At the back of an outdoor robot, a panel holds the charging socket, power button and two data ports in a 240 × 80 mm window cut through a 12 mm plate. Measured across from the window's middle, and all at mid-height, the socket (40 mm thread) is at 0, the button (19 mm thread) at +80 and the nine-pin ports at −55 and −95; the ports stand upright, with M3 screws 25 mm apart. The socket stands 9 mm proud of the panel's front, and a flat hatch has to close against the plate's outer face. The plate has M5 threads on 270 × 80 mm, open to its inner face. People push plugs in and pull them out daily. Sixty a year are wanted.

The hatch decides where the panel goes. Fixed behind the 12 mm plate, it lets the socket's 9 mm front stay 3 mm below the plate's outer face, so the hatch closes flat.

It is a 290 × 110 mm sheet of 5052-H32, 2 mm thick, which all the panel nuts can clamp. It overlaps the window by 25 mm at the ends and 15 mm above and below, which leaves room for four 5.5 mm holes at the M5 threads. When a plug is pulled out, this overlap bears on the plate; when one is pushed in, the screws take the force.

The laser cuts every opening in one pass, so their spacing is true: 40.4 and 19.4 mm round holes, and two 11 × 18.5 mm port openings with 3.2 mm screw holes. Other layouts need only a new cutting file. The sheet is tumbled and anodised.

CAD program (build123d, mm):

```python
"""Service panel."""

from build123d import *

SERVICE_PANEL = (290, 110)
SERVICE_SCREWS = (270, 80)
PANEL_T = 2
SOCKET_Y = 0
SOCKET_D = 40
BUTTON_Y = 80
BUTTON_D = 19
DB9_Y = (-55, -95)
DB9_SCREW = 12.5
BOTH = (-1, 1)
CLEAR = {3: 3.4, 4: 4.5, 5: 5.5, 6: 6.6, 8: 9, 10: 11}


def grid_of(pitches):
    return [(i * pitches[0] / 2, j * pitches[1] / 2) for i in BOTH for j in BOTH]


with BuildPart() as part:
    with BuildSketch():
        RectangleRounded(*SERVICE_PANEL, 5)
        with Locations(*grid_of(SERVICE_SCREWS)):
            Circle(CLEAR[5] / 2, mode=Mode.SUBTRACT)
        for y, d in ((SOCKET_Y, SOCKET_D), (BUTTON_Y, BUTTON_D)):
            with Locations((y, 0)):
                Circle(d / 2 + 0.2, mode=Mode.SUBTRACT)
        with Locations(*[(y, 0) for y in DB9_Y]):
            RectangleRounded(11, 18.5, 2, mode=Mode.SUBTRACT)  # DB9 cut-out
            with GridLocations(0, 2 * DB9_SCREW, 1, 2):
                Circle(1.6, mode=Mode.SUBTRACT)
    extrude(amount=PANEL_T)

result = part.part
```
